All supplies to a welding robot arm plug in at the back of its base. This part carries the connectors and closes the opening. Datum: the opening's centre, x across, y down.

- Opening 192 × 92 mm, in a flat face 217 × 118 mm, with a gasket between.
- M5 threads in the face at (±101.5, ±44) and (±22, ±52.5).
- Power socket: cut-out 35 × 82, M4 screws at 32 × 103, flange 43 × 113.
- Signal socket: cut-out 35 × 65, M4 screws at 32 × 83, flange 43 × 93.
- Each socket's lever reaches 33 mm from its centre towards −x.
- Welding socket: 24 mm thread, 32 mm head, 30 mm nut.
- Gas fitting: 16 mm thread, 22 mm head, 19 mm nut.
- One M5 earth screw inside.
- Connectors are plugged by hand; the shop is dusty and wet.
- 400 a year.

A flat steel plate does this job. It is laser cut, then drilled and tapped in a jig and powder coated. At 216 × 116 mm it stays just inside the face.

The thickness is 5 mm, enough for the M4 socket screws to hold in the plate itself. The power socket's screws lie over the rim of the opening, where nuts could not be reached.

The power socket sits at x = −54 and the signal socket at x = 12. That leaves 11.5 mm between the signal socket's lever and the power socket's flange. The welding socket at (76, 10) and the gas fitting at (76, −28) share the remaining end, with 11 mm between their heads, and both nuts still fit inside the opening. Their holes are 0.5 mm over size. The earth thread at (48, 30) lies between the signal socket and the welding socket; its contact face is left bare.

CAD program (CadQuery, mm):

```python
"""Connector plate. Its inner face lies on z = 0; seen from outside, x points left and y down."""

import cadquery as cq


def grid(width, height):
    return [(u * width / 2, v * height / 2) for u in (-1, 1) for v in (-1, 1)]


CLEAR = {3: 3.4, 4: 4.5, 5: 5.5, 6: 6.6, 8: 9, 10: 11, 12: 13}
PANEL_SIZE, PANEL_T = (216, 116), 5  # connector plate and all on it
PANEL_SPOTS = [*grid(203, 88), *grid(44, 105)]
# spot, screws, window
SIGNAL_SOCKET, POWER_SOCKET = ((12, 0), (32, 83), (35, 65)), ((-54, 0), (32, 103), (35, 82))  # Han 10B and 16B bulkhead housings, each with one side lever
WELD_SPOT, WELD_HOLE, GAS_SPOT, GAS_HOLE, EARTH_SPOT = (76, 10), 24, (76, -28), 16, (48, 30)


def shifted(spots, *places):
    return [(x + u, y + v) for x, y in places for u, v in spots]


def rounded_plate(width, height, radius):
    return cq.Workplane("XY").box(width, height, PANEL_T, centered=(True, True, False)).edges("|Z").fillet(radius)


# spots, diameter
PANEL_HOLES = {
    "socket": ([place for spot, screws, window in (SIGNAL_SOCKET, POWER_SOCKET) for place in shifted(grid(*screws), spot)], 4),
    "earth": ([EARTH_SPOT], 5),
    "rim": (PANEL_SPOTS, CLEAR[5]),
}

plate = rounded_plate(*PANEL_SIZE, 4)
for spot, screws, window in (SIGNAL_SOCKET, POWER_SOCKET):
    plate = plate.cut(rounded_plate(*window, 2).translate((*spot, 0)))
for spot, d in ((WELD_SPOT, WELD_HOLE), (GAS_SPOT, GAS_HOLE)):
    plate = plate.faces(">Z").workplane(origin=(0, 0, 0)).pushPoints([spot]).hole(d + 0.5)
for spots, d in PANEL_HOLES.values():
    plate = plate.faces(">Z").workplane(origin=(0, 0, 0)).pushPoints(spots).hole(d)

result = plate
```
